- Hold two live bus bars of different phases apart at 480 V, in an indoor panelboard.
- Spacing between the bars: at least 25.4 mm through air and 50.8 mm over any surface.
- Datum: front face of the rear bar, at its middle hole. The next bar starts 27 mm in front. Both are 55 mm wide and 6 mm thick, end 169.7 mm above the datum and run on far below it.
- Each bar has 18 mm holes at 0 and ±114.3 mm. M8 bolts in 12 mm insulating tubes pass through the outer two and clamp the stack with 10 kN in all.
- Behind the rear bar, sockets 17.8 mm wide and 8.5 mm deep await a lining for its holes. From the front, 17.4 mm spigots arrive 8 mm past the front bar's back.
- Breaker jaws grip both edges of each bar at nine places, from −152.4 to +152.4 mm.
- Yearly need: 4,000.

A plain 27 mm spacer meets the air gap, but its surface is also only 27 mm long, and 50.8 is asked. A fin 3 mm thick therefore stands halfway between the bars. At its lower end it reaches 13 mm past the spine, and the way becomes 12 + 13 + 3 + 13 + 12 = 53 mm.

- **Width.** The spine is 26 mm wide and leaves the bar edges to the jaws. The fin is 66 mm wide, 5.5 mm past each edge. A narrower tongue carries it on at the top.
- **Spigots.** Three, each 14 mm long, line the 6 mm bar and nest 8 mm in the part behind. The sockets in front are 8.5 mm deep, so the spigots never bottom and the bars stay clamped.
- **Cores.** Pockets from both faces stop at the fin and leave walls of about 4 mm. The clamp presses 10,000 / 3,350 = 3 MPa.

BMC, compression moulded and parted at the fin, gives all this in one piece.

The model, in build123d:

```python
"""Middle insulator. Its fin stands between two bars and lengthens the way over the surface."""

from math import radians, tan
from build123d import *

SIDES = (-1, 1)
DRAFT = 1
POLE = 38.1
STACK_LONG = 340
BOLT_PITCH = 3 * POLE
BAR_T = 6
BAR_PITCH = 33
STACK_HOLES_Y = [k * BOLT_PITCH for k in (-1, 0, 1)]
STACK_SLEEVE = 12
STACK_HOLE = 18
PLAY = 0.4  # on the diameter of sleeves and spigots
SPIGOT_NEST, END_GAP, FIN_BEYOND = 8, 0.5, 13
SPINE_W, SPINE_LONG, SPINE_WALL = 26, STACK_LONG - 2 * FIN_BEYOND, 4
SPINE_CELLS = [(s * y, long) for s in SIDES for y, long in ((35, 44), (81, 40), (140, 25))]
FIN_W, FIN_T, FIN_TIP_W, FIN_TIP = 66, 3, 57, 195
UP = (Align.CENTER, Align.CENTER, Align.MIN)
OVER = Rot(0, 180, 0)


def drafted(d, high, mode=Mode.ADD, opens=False):
    """A moulded boss or bore that rises from diameter d and narrows, or opens, by the draft."""
    Cone(d / 2, d / 2 + (1 if opens else -1) * high * tan(radians(DRAFT)), high, align=UP, mode=mode)


def spine_cells(z, deep):
    """Cores the spine of a stack insulator from its face at z."""
    with BuildSketch(Plane.XY.offset(z)) as cells:
        for y, long in SPINE_CELLS:
            with Locations((0, y)):
                RectangleRounded(SPINE_W - 2 * SPINE_WALL, long, SPINE_WALL / 2)
    extrude(cells.sketch, deep, taper=DRAFT, mode=Mode.SUBTRACT)


def stack_spigots():
    """From the back of an insulator they line the holes of a bar, and nest in the insulator behind it."""
    with Locations(*[Pos(0, y) * OVER for y in STACK_HOLES_Y]):
        drafted(STACK_HOLE - PLAY, BAR_T + SPIGOT_NEST)


def stack_sockets(back, front):
    """Bores for the sleeves, each with a socket for a spigot at its front."""
    for d, z in ((STACK_SLEEVE + PLAY, back), (STACK_HOLE - PLAY / 2, front - SPIGOT_NEST - END_GAP)):
        with Locations(*[(0, y, z) for y in STACK_HOLES_Y]):
            drafted(d, front - z, Mode.SUBTRACT, opens=True)


high = BAR_PITCH - BAR_T
spine = (high - FIN_T) / 2
with BuildPart() as insulator:
    with BuildSketch(Plane.XY.offset(spine)):
        Rectangle(FIN_W, STACK_LONG)
        Rectangle(FIN_TIP_W, FIN_TIP, align=(Align.CENTER, Align.MIN))
    extrude(amount=FIN_T, taper=DRAFT)
    for z, way in ((spine, -1), (spine + FIN_T, 1)):
        with BuildSketch(Plane.XY.offset(z)):
            Rectangle(SPINE_W, SPINE_LONG)
        extrude(amount=way * spine, taper=DRAFT)
        spine_cells(z + way * spine, -way * spine)
    stack_spigots()
    stack_sockets(-BAR_T - SPIGOT_NEST, high)

result = insulator.part
```
